The backrest of a sun lounger turns on two 12 mm stainless pins (h9), one on each side. Each pin is carried by the seat rail, and this part supports it there. Distances are inward from the rail's outer face.

- The rail is a 6061 tube, 20 mm wide, 45 mm high, with 2 mm walls. It may be bored right through.
- The backrest's side tube lies from 30 to 50 mm. Between it and this part come a 1 mm bush flange, a 2.5 mm washer and 0.5 mm of play.
- This part may not stand out beyond the rail's outer face, where a washer on the pin's end turns.
- The backrest loads the pin with up to 1,385 N across its axis, at 40 mm.
- The left and right pins must line up after the frame has been welded.
- Two per lounger, 4,000 a year.

Carried by the rail's two 2 mm walls alone, the pin would press on the inner one with 1,385 x 39 / 18 = 3,000 N, or 125 MPa on 24 mm². A solid boss through the rail spreads that over its whole length and brings the peak down to about 32 MPa.

The boss is 26 mm long. It starts flush with the rail's outer face and stands 6 mm out of the inner one, which leaves exactly the 4 mm that flange, washer and play need.

It is sawn from 18 mm round bar in 6061-T6, so that it welds to the rail. The bore is 12.1 mm, which leaves a wall of 2.95 mm. It is drilled and reamed after welding, in line with the opposite boss, because the heat would pull a finished hole out of line. It is masked from the powder coat.

The part in CadQuery (millimetres):

```python
"""Pivot boss."""

import cadquery as cq

# pipes are given as (d, wall, length)
SEAT_W = 540
BACK_W = 480
BUSH_T = 1
PIVOT_D = 12
PIVOT_PLAY = 0.1
PIVOT_SHIM, END_PLAY = (24, 5.5, 2.5), 0.5  # a nylon washer is added or left out to suit the widths of the two weldments
BOSS_D, PIVOT_BORE = 18, PIVOT_D + PIVOT_PLAY  # both bosses are drilled and reamed in line after welding
PIVOT_BOSS = (BOSS_D, (BOSS_D - PIVOT_BORE) / 2, (SEAT_W - BACK_W) / 2 - BUSH_T - PIVOT_SHIM[2] - END_PLAY)


def pipe(d, wall, length):
    return cq.Workplane("XY").circle(d / 2).circle(d / 2 - wall).extrude(length)


result = pipe(*PIVOT_BOSS)
```
